Design the driven gear of a small toy car, 50,000 a year. It also spaces one wheel from the chassis. Distances run outward from the chassis edge.

- Axle: plain 2 mm steel, 10.25 mm above the floor. The gear is pushed on by hand with 50 N at most and must not slip at 0.67 mN m.
- Driving pinion: nylon, 8 teeth, module 0.5, 20 degrees, profile shift +0.3, 5.2 mm over the tips. Centre distance 10.52 mm; ratio 4.25 to 1. Its full teeth reach from 0.2 to 3.0 mm.
- The wheel's boss bears on the gear at 3.45 mm, on a ring up to 3.6 mm across. With the axle centred, 0.25 mm must remain at the chassis; the axle floats 0.25 mm either way.
- At least 1 mm clear of the floor.
- No lubricant.

The ratio asks for 8 x 4.25 = 34 teeth. At 17.8 mm over the tips they clear the floor by 10.25 - 8.9 = 1.35 mm. I mould the gear in acetal, which runs dry against nylon.

Over its bosses it is 3.45 - 0.25 = 3.2 mm long, so it fills the spacer's place. The teeth are 1.5 mm wide and start 0.5 mm from the inner end. As the axle floats they range from 0.5 to 2.5 mm off the chassis, always on full pinion teeth.

The bore is 2.1 mm, with three crush ribs whose tips lie on a 1.92 mm circle. They give way to a thumb at about 35 N, where a full press fit would vary much more with the bore's size. At 1 mm radius that holds 35 mN m, some fifty times the drive torque.

The 5.4 mm outer boss leaves room for gates outside the ring on which the wheel bears.

The part in CadQuery (millimetres):

```python
"""Axle gear. z runs outward along the axle from the gear's inner end, 0.25 outside the chassis edge with the axle centred."""

from math import acos, cos, degrees, pi, radians, sin, tan
import cadquery as cq

LEAD_IN = 0.3
ROOT_R = 0.4  # inside corners of the mouldings
AXLE_D = 2
MODULE, PRESSURE_ANGLE, DEDENDUM, TOOTH_THINNING = 0.5, 20, 1.35, 0.08  # 0.12 of backlash, 0.05 to 0.28 at the limits of moulding and play
GEAR_TEETH, GEAR_SHIFT, GEAR_D, GEAR_W = 34, -0.15, 17.8, 1.5
COLLAR_L = 3.2
GEAR_BOSS_D, GEAR_BOSS_IN = 5.4, 0.5
GEAR_BORE, RIBS, RIB_TIP_D, RIB_W = AXLE_D + 0.1, 3, AXLE_D - 0.08, 0.2


def polar(r, angle):
    return r * cos(radians(angle)), r * sin(radians(angle))


def gear_bore():
    bore = cq.Workplane("XY").circle(GEAR_BORE / 2).extrude(COLLAR_L)
    rib = (
        cq.Workplane("XY", origin=(RIB_TIP_D / 2, 0, 0))
        .polyline([(-RIB_W / 2, 0), (RIB_W, -1.5 * RIB_W), (RIB_W, 1.5 * RIB_W)])
        .close()
        .extrude(COLLAR_L)
    )
    for k in range(RIBS):
        bore = bore.cut(rib.rotate((0, 0, 0), (0, 0, 1), k * 360 / RIBS))
    return bore.union(cq.Workplane("XY").circle(RIB_TIP_D / 2).extrude(COLLAR_L))


def lead_in(bore_d):
    """The chamfer at the mouth of a ribbed bore, which runs on over the ribs."""
    return cq.Workplane(obj=cq.Solid.makeCone(bore_d / 2 + LEAD_IN, bore_d / 2 - LEAD_IN, 2 * LEAD_IN))


def spur_outline(teeth, shift, tip_d, thinning=TOOTH_THINNING):
    """Involute teeth with round roots; the first tooth points along x."""
    pitch_r, alpha = MODULE * teeth / 2, radians(PRESSURE_ANGLE)
    base_r, root_r = pitch_r * cos(alpha), pitch_r - (DEDENDUM - shift) * MODULE
    thickness = MODULE * (pi / 2 + 2 * shift * tan(alpha)) - thinning

    def half_angle(r):
        roll = acos(min(base_r / r, 1))
        return degrees(thickness / (2 * pitch_r) + tan(alpha) - alpha - tan(roll) + roll)

    start_r, step = max(base_r, root_r + 0.3 * MODULE), 360 / teeth
    radii = [start_r + (tip_d / 2 - start_r) * (k / 5) ** 1.5 for k in range(6)]
    outline = cq.Workplane("XY")
    for mid in (k * step for k in range(teeth)):
        rising = [polar(r, mid - half_angle(r)) for r in radii]
        falling = [polar(r, mid + half_angle(r)) for r in reversed(radii)]
        outline = (
            outline.spline(rising)
            .threePointArc(polar(tip_d / 2, mid), falling[0])
            .spline(falling)
            .threePointArc(polar(root_r, mid + step / 2), polar(start_r, mid + step - half_angle(start_r)))
        )
    return outline.close()


outline, bore, mouth = spur_outline(GEAR_TEETH, GEAR_SHIFT, GEAR_D), gear_bore(), lead_in(GEAR_BORE)
boss_r = GEAR_BOSS_D / 2
gear = (
    outline.extrude(GEAR_W)
    .translate((0, 0, GEAR_BOSS_IN))
    .union(cq.Workplane("XY").circle(boss_r).extrude(COLLAR_L))
    .edges(
        cq.selectors.BoxSelector(
            (-boss_r - 0.1, -boss_r - 0.1, GEAR_BOSS_IN - 0.1),
            (boss_r + 0.1, boss_r + 0.1, GEAR_BOSS_IN + GEAR_W + 0.1),
            boundingbox=True,
        )
    )
    .fillet(ROOT_R)
    .cut(bore)
    .cut(mouth)
    .cut(mouth.rotate((0, 0, 0), (1, 0, 0), 180).translate((0, 0, COLLAR_L)))
)

result = gear
```
